- Keeps rinsing water and dust out of a motor's speed controller, between the circuit board and its metal case.
- The case's rim is a rectangle of 95 x 65 mm outside, with 5 mm corners and a wall just under 2 mm thick.
- Three sides of the rim run along the board's edge, so nothing may stand out there.
- Stops in the case hold the rim 1.15 mm from the board when the screws are tight.
- The case runs hot and cools again on every flight.
- 160,000 a year.

A flat joint with a fixed gap needs only a flat ring, so I die-cut it from silicone sheet, which stays springy through the heating and cooling. The sheet is 1.5 mm thick. Closed to 1.15 mm it is squeezed by 0.35 mm, or 23%: enough to follow a cast rim.

The outline is the rim's drawn in by 0.5 mm all round, 94 x 64 mm with 4.5 mm corners, so it has room to spread when it is squeezed. The band is 1.5 mm wide, and its inner corners have a 3 mm radius to keep that width all round. So narrow a ring is limp and would wander during assembly; it is meant to be bonded to the case first.

That room is needed because nothing may stand out at the board's edge. Silicone keeps its volume, so closed from 1.5 to 1.15 mm a 2 mm band, flush with the rim, would spread to 2 x 1.5 / 1.15 = 2.6 mm, about 0.3 mm out on each side. The 1.5 mm band spreads to 1.5 x 1.5 / 1.15 = 1.96 mm, only 0.23 mm on each side, which keeps it inside the edge and still on most of the rim.

The model, in build123d:

```python
"""Controller gasket."""

from build123d import *

Z = Vector(0, 0, 1)
CUT = Mode.SUBTRACT
ESC_SINK = (8.5, -11, 95, 65)
ESC_GASKET_T = 1.5
ESC_GASKET_INSET = 0.5  # from the rim's edge: room for the squeezed band to spread
SHELL = 2


def oblong(x, y, length, width, radius):
    with BuildSketch() as sketch:
        with Locations((x, y)):
            RectangleRounded(length, width, radius)
    return sketch.sketch


def prism(sketch, height, draft=0):
    if not draft:
        return Solid.extrude(sketch.face(), Z * height)
    solid = Solid.extrude_taper(sketch.face(), Z * abs(height), draft)
    return solid if height > 0 else solid.mirror(Plane.XY)


def pad(sketch, plane, height, draft=0, mode=Mode.ADD):
    """Extrudes a sketch from a plane; with draft it narrows away from that plane."""
    add(plane * prism(sketch, height, draft), mode=mode)


x, y, length, width = ESC_SINK
with BuildPart() as gasket:
    pad(oblong(x, y, length - 2 * ESC_GASKET_INSET, width - 2 * ESC_GASKET_INSET, 5 - ESC_GASKET_INSET), Plane.XY, ESC_GASKET_T)
    pad(oblong(x, y, length - 2 * SHELL, width - 2 * SHELL, 3), Plane.XY, ESC_GASKET_T, mode=CUT)

result = gasket.part
```
